A 6 mm air piston carries a ring magnet for position switches, and the magnet needs something to keep it on if its adhesive fails. That something also backs the rubber washer that cushions the return stroke.

From the step at the end of the magnet's hub, which is 3.8 mm across, a brass boss 3.05 mm in diameter runs 1.7 mm to the rear. The washer's groove starts there. The washer is 5 mm across and bulges when it is hit with 37 N. The magnet is 5.5 mm across and ends 0.2 mm short of the step; it is brittle and must not take the blow. The part must not touch the 6 mm bore or disturb the magnet's field. It goes on from the rear and is never removed. Quantity: 1,500 a year.

A plain ring does both jobs. It is turned from C360 brass, which is non-magnetic and expands with the brass boss, then reamed and parted off.

The 3 mm hole grips the 3.05 mm boss by 0.05 mm, so no screw or clip is needed. The thickness is 1.7 mm, level with the start of the washer's groove. At 5.5 mm across, the ring covers the whole magnet, backs the washer as it bulges, and clears the bore by 0.25 mm all round.

The front face has a 0.15 mm chamfer on both edges; the inner one leads the ring onto the boss. That face rests on the hub's step, so the blow bypasses the magnet. The contact runs from 3.3 to 3.8 mm in diameter: 37 N / 2.8 mm² = 13 MPa, which brass carries easily.

The model, in build123d:

```python
"""Magnet holder 6."""

from build123d import *

BORES = (6, 10, 16)


def by_bore(*values):
    """One value for each of the 6, 10 and 16 mm slides."""
    return dict(zip(BORES, values))


FINE_BREAK = 0.15  # on edges beside a narrow bearing face
BOSS_D = by_bore(3, 5, 7)  # the holder's reamed hole
HOLDER_D = by_bore(5.5, 9.5, 15)  # it backs the rear bumper as that bulges
HOLDER_T = by_bore(1.7, 2.4, 3)
b = 6

with BuildPart() as holder:
    with BuildSketch():
        Circle(HOLDER_D[b] / 2)
        Circle(BOSS_D[b] / 2, mode=Mode.SUBTRACT)
    extrude(amount=-HOLDER_T[b])
    chamfer(holder.edges().group_by(Axis.Z)[-1], FINE_BREAK)

result = holder.part
```
